The rear of a drawn steel chamber needs a support inside its heated jacket, across the cabinet's centre line. The chamber's flat underside lies 30 mm above the jacket's 1 mm floor; a beam in the support's plane holds that floor from below, but has a gap of 176 mm in the middle. Under the chamber, the flat reaches 46 mm ahead of this plane, 9 mm behind it and 220 mm to each side, and a weld seam on the centre line stands slightly proud for 10 mm each side. At worst the whole 500 N of chamber, shelves and load rests here, at up to 180 °C, and the chamber must be free to slide as it expands. 2,500 are made a year.

This is a short bridge: the beam below is missing over 176 mm, so the rest must reach past the gap and carry across it. At 240 mm long it bears on 32 mm of beam at each end.

An upright web of 1.5 mm galvanised steel, 30 mm high, fills the space. Its lower edge turns back by 20 mm, which keeps it upright and gives a foot for spot welds to the jacket's floor. The upper edge stays plain, and the chamber just lies on it and can slide.

A notch 30 mm wide and 3 mm deep clears the weld seam. That leaves a web of 27 mm at mid-span: 500 × 176/8 ÷ (1.5 × 27²/6) = 60 MPa, without counting the foot. The 210 mm of edge that is left presses on the chamber with 500/(210 × 1.5) = 1.6 MPa. Laser and brake make it in one fold.

The part in OpenSCAD (millimetres):

```openscad
// Chamber rest, drawn lying down.
//
// The origin is the middle of the web's front face; x runs across the cabinet, y up and z to the cabinet's front.
// So "back" is the web's upper edge, and "front" its lower edge with the foot.

$fn = 96;

SHEET = 1;
PLATE = 1.5;
CHAMBER_H = 600;
JACKET_H = 664;
FLOOR_GAP = (JACKET_H - CHAMBER_H) / 2 - 2 * SHEET;
REST_W = 240;
SEAM_NOTCH = [30, 3];
LIP = 20;
eps = 0.01;

// Stands in the jacket over the beam, and carries the chamber's floor; a notch clears the chamber's weld seam
back = FLOOR_GAP / 2;
front = -FLOOR_GAP / 2;

function arc(centre, r, from, to, steps = $fn / 4) = [
    for (i = [0 : steps])
        let (a = from + (to - from) * i / steps)
        centre + r * [cos(a), sin(a)]
];

// Sheet folded to an inner radius of its thickness
module rest() {
    bend = [front + 2 * PLATE, -2 * PLATE];

    rotate([90, 0, 90])
        linear_extrude(REST_W, center = true)
            polygon(concat(
                [[back, 0]],
                arc(bend, 2 * PLATE, 90, 180),
                [[front, -LIP], [front + PLATE, -LIP]],
                arc(bend, PLATE, 180, 90),
                [[back, -PLATE]]
            ));
}

module notch() {
    translate([0, back, -PLATE - eps])
        linear_extrude(PLATE + 2 * eps)
            offset(r = 2)
                offset(delta = -2)
                    square([SEAM_NOTCH[0], 2 * SEAM_NOTCH[1]], center = true);
}

difference() {
    rest();
    notch();
}
```
